Rear bearing support of a motor spindle, between housing (Z 0) and sensor block (Z 28). Both are 140 wide, Y −70 to 78.

- Housing: 120 bore; a jacket ends at Z −6.4.
- Through screws M6: X ±57, Y −57 and 67. Dowels, 4 mm, upward: (0, −63), (35, 68).
- Water and air, 6 mm: (35, −57.5), (52.5, −42), (−52.5, −42); 7 x 1.5 O-rings on top; below, the housing's top face holds its own.
- Hard liner: 86.08 outside, shrunk in, collar 90 across resting at Z 17.
- A sliding sleeve's 108 flange has its underside at Z 21. Eight 7.55 mm springs on a 100 circle, from 22.5°, push it with 800 N at 16.5 mm length. A 4 mm pin at (50, 0) stops it turning.
- Four motor leads, 9.4 mm bundled, rise near radius 46.5 at 138° and leave at (−49, 49). Thermistor leads go from (50, 5) to (60, 18.5).

Radial load 550 N. 400 yearly.

The rear bearings must share the housing's axis, so spigot and liner bore are fine-turned in one chucking. The rest is milled from 6061-T6 billet; the shrunk-in hard liner takes the sliding wear that aluminium wouldn't.

The spigot is 119.98 mm across and 6 mm long, stopping 0.4 mm short of the jacket. A 110 mm recess from Z 17 up gives the sleeve's flange 1 mm of radial room. Spring pockets go down to Z 4.5, which sets the 16.5 mm working length.

The motor leads have to move outward inside only 28 mm of height. A 20 mm slot, open below and ending at Z 13, leads them to a 20 mm hole from above. It leaves 4 mm of metal under the recess floor. The thermistor leads get a separate 8 mm slot and 6 mm hole, away from the motor current. The slot's inner end is centred on (50, 7), not on the leads at (50, 5): there it would cut 1 mm into the side of the sleeve pin's hole below Z 13, and leave a sharp edge beside the leads. At (50, 7) it leaves 1 mm of wall, and the leads still rise within the slot.

The model, in OpenSCAD:

```openscad
// Bearing carrier.

$fn = 96;
FINE = 240;  // facets of the large bores and the spigot
eps = 0.01;

function polar(radius, angles) = [for (a = angles) radius * [cos(a), sin(a)]];

HALF = 70;
BACK = 78;
CORNER = 9.5;
EDGE = 0.5;
OUTLINE = [[CORNER - HALF, -HALF], [HALF - CORNER, -HALF], [HALF, CORNER - HALF], [HALF, BACK], [-HALF, BACK], [-HALF, CORNER - HALF]];
CARRIER_H = 28;
WATER_IN = [35, -57.5];
WATER_OUT = [52.5, -42];
SEAL_AIR = [-52.5, -42];
LINES = [WATER_IN, WATER_OUT, SEAL_AIR];
// drillings and their O-ring seats
LINE_D = 6;
SEAT_D = 10;
SEAT_DEPTH = 1.15;
BLOCK_SCREWS = [[-57, -57], [57, -57], [57, 67], [-57, 67]];
// line up carrier and sensor block
DOWELS = [[0, -63], [35, 68]];
DOWEL_DEPTH = 6.5;
POWER_DUCT = [-49, 49];
SIGNAL_DUCT = [60, 18.5];
THERMISTOR_DUCT_D = 6;  // keeps the thermistor leads apart from the motor leads
MOTOR_BORE = 120;
SPIGOT_R = MOTOR_BORE / 2 - 0.01;
CARRIER_SPIGOT = 6;
LINER_D = 86;
RECESS_D = 110;
RECESS_FLOOR = 17;
SPRING_POCKET = 12.5;
PRELOAD_SPRINGS = polar(50, [for (k = [0:7]) 22.5 + 45 * k]);
SLEEVE_PIN = polar(50, [0]);
LEAD_WAY_W = 20;
LEAD_WAY_TOP = 13;
// from below: line, width, top
LEAD_WAYS = [
    [[[-39.5, 39.5], POWER_DUCT], LEAD_WAY_W, LEAD_WAY_TOP],  // way for the motor leads
    [polar(51.5, [127, 143]), 10, 4],                         // mouth for four leads side by side
    [[[50, 7], SIGNAL_DUCT], 8, LEAD_WAY_TOP]                 // way for the thermistor leads, clear of the sleeve pin's hole
];

module slab(corners, height, edge) {
    hull() {
        linear_extrude(height) offset(delta = -edge) polygon(corners);
        translate([0, 0, edge]) linear_extrude(height - 2 * edge) polygon(corners);
    }
}

module spigot() {
    rotate_extrude($fn = FINE)
        polygon([[0, -CARRIER_SPIGOT], [SPIGOT_R - EDGE, -CARRIER_SPIGOT], [SPIGOT_R, EDGE - CARRIER_SPIGOT],
                 [SPIGOT_R, eps], [0, eps]]);
}

// Holes that go down from a level
module drill(level, places, d, depth) {
    for (place = places)
        translate([place[0], place[1], level - depth])
            cylinder(d = d, h = depth + eps);
}

// Reamed holes, with the deeper pilot of the drill that goes before the reamer
module ream(level, places, d, depth) {
    drill(level, places, d, depth);
    drill(level, places, d - 0.2, depth + 1);
}

module lead_way(line, width, top) {
    translate([0, 0, top - CARRIER_H])
        linear_extrude(CARRIER_H)
            hull()
                for (end = line) translate(end) circle(d = width);
}

module carrier_holes() {
    // block screws
    drill(CARRIER_H, BLOCK_SCREWS, 6.6, CARRIER_H + eps);
    // water and air
    drill(CARRIER_H, LINES, LINE_D, CARRIER_H + eps);
    // O-ring seats
    drill(CARRIER_H, LINES, SEAT_D, SEAT_DEPTH);
    // power duct
    drill(CARRIER_H, [POWER_DUCT], LEAD_WAY_W, CARRIER_H - LEAD_WAY_TOP + eps);
    // thermistor duct
    drill(CARRIER_H, [SIGNAL_DUCT], THERMISTOR_DUCT_D, CARRIER_H - LEAD_WAY_TOP + eps);
    // spring pockets
    drill(RECESS_FLOOR, PRELOAD_SPRINGS, 8, SPRING_POCKET);
    // sleeve pin
    ream(RECESS_FLOOR, SLEEVE_PIN, 4, 5.5);
    // dowels
    ream(CARRIER_H, DOWELS, 4, DOWEL_DEPTH);
}

module carrier() {
    difference() {
        union() {
            slab(OUTLINE, CARRIER_H, EDGE);
            spigot();
        }
        translate([0, 0, -CARRIER_SPIGOT - 1])
            cylinder(d = LINER_D, h = CARRIER_SPIGOT + CARRIER_H + 2, $fn = FINE);
        translate([0, 0, RECESS_FLOOR])
            cylinder(d = RECESS_D, h = CARRIER_H, $fn = FINE);
        for (way = LEAD_WAYS) lead_way(way[0], way[1], way[2]);
        carrier_holes();
    }
}

carrier();
```
